A lift's ball nut has to pull its carriage up and down, and something must meet the rubber buffers at both ends. One bracket does both. Datum: screw axis, z = 0 at the bracket's underside.

1. Ball nut: 32 mm barrel, 28 mm long below its flange. The flange lies on top, with 4.5 mm holes at x = ±10.5, y = ±18.2. The nut must be able to find its own centre, 0.2 mm each way, before it is tightened.
2. Carriage plate: its back is at y = -55 and covers z = 0 to 28. It has 5.5 mm holes at x = ±12, z = 6.5 and 19.5.
3. Buffers of 20 mm diameter stand above and below at y = -41. Their faces are 300 mm apart, and the stroke is 250 mm.
4. Rail slides begin at x = ±23; a wall lies at y = 31.
5. Screw force is up to 540 N, buffer force up to 1.2 kN.
6. 100 a year.

The height follows from the stops: 300 mm between the buffers less 250 mm of stroke leaves 50 mm. A plain block of that height, milled from 6061, has both stop faces on it and needs no extra parts.

It is 42 mm wide, which leaves 2 mm to the slides, and reaches from y = -55 to 28. The bore goes through at 32.4 mm and gives the nut its 0.2 mm each way. Beside it 4.8 mm of wall remains. Four M4 threads, 10 mm deep, take the flange from above.

The screw pulls 55 mm away from the carriage plate, so 540 N makes 30 N m there. Only the lower 28 mm of the front is backed by the plate. Four M5 screws in that area then see less than 700 N each. Their threads are 13 mm deep. The buffers push only 14 mm from the plate, which loads the screws less in spite of the higher force.

The model, in build123d:

```python
"""Nut bracket."""

import math
from build123d import *

RAIL_Y = 35
BLOCK_H = 28
SCREW_Y = 62
NUT_D = 32
NUT_PCD = 42
NUT_FLOAT = 0.4
NUT_BRACKET, NUT_BRACKET_SCREWS = (42, 28, 50), [(x, z) for x in (-12, 12) for z in (6.5, 19.5)]
CARRIAGE_Y = RAIL_Y - BLOCK_H
UP = (0, 0, 1)
FRONT = (0, -1, 0)
BACK = (0, 1, 0)
RIGHT = (1, 0, 0)
HIGH = (Align.CENTER, Align.CENTER, Align.MAX)


def seat(at, way=UP):
    """A place on a face; its z points out of the face."""
    return Location(Plane(at, x_dir=BACK if abs(way[0]) > 0.99 else Vector(RIGHT) - Vector(way) * Vector(way).X, z_dir=way))


def on(points, z, way=UP):
    return [seat((x, y, z), way) for x, y in points]


def facing(points, y, way):
    return [seat((x, y, z), way) for x, z in points]


def circle_of(pcd, count, start=0, at=(0, 0)):
    return [(at[0] + pcd / 2 * math.cos(math.radians(start + 360 * k / count)), at[1] + pcd / 2 * math.sin(math.radians(start + 360 * k / count))) for k in range(count)]


def bore(places, d, depth):
    with Locations(*places):
        Cylinder(d / 2, depth, align=HIGH, mode=Mode.SUBTRACT)


def lead_in(places, d, size=0.5):
    with Locations(*places):
        Cone(d / 2, d / 2 + size, size, align=HIGH, mode=Mode.SUBTRACT)


def rounded(width, length, radius, at=(0, 0), plane=Plane.XY):
    with BuildSketch(plane) as outline:
        with Locations(at):
            RectangleRounded(width, length, radius)
    return outline.sketch


NUT_SCREWS = [circle_of(NUT_PCD, 1, a)[0] for a in (60, 120, 240, 300)]

width, back, height = NUT_BRACKET
front = CARRIAGE_Y - SCREW_Y
with BuildPart() as bracket:
    extrude(rounded(width, back - front, 3, (0, (front + back) / 2)), height)
    bore(on([(0, 0)], height), NUT_D + NUT_FLOAT, height)
    lead_in(on([(0, 0)], height), NUT_D + NUT_FLOAT)
    bore(on(NUT_SCREWS, height), 4, 10)
    bore(facing(NUT_BRACKET_SCREWS, front, FRONT), 5, 13)

result = bracket.part
```
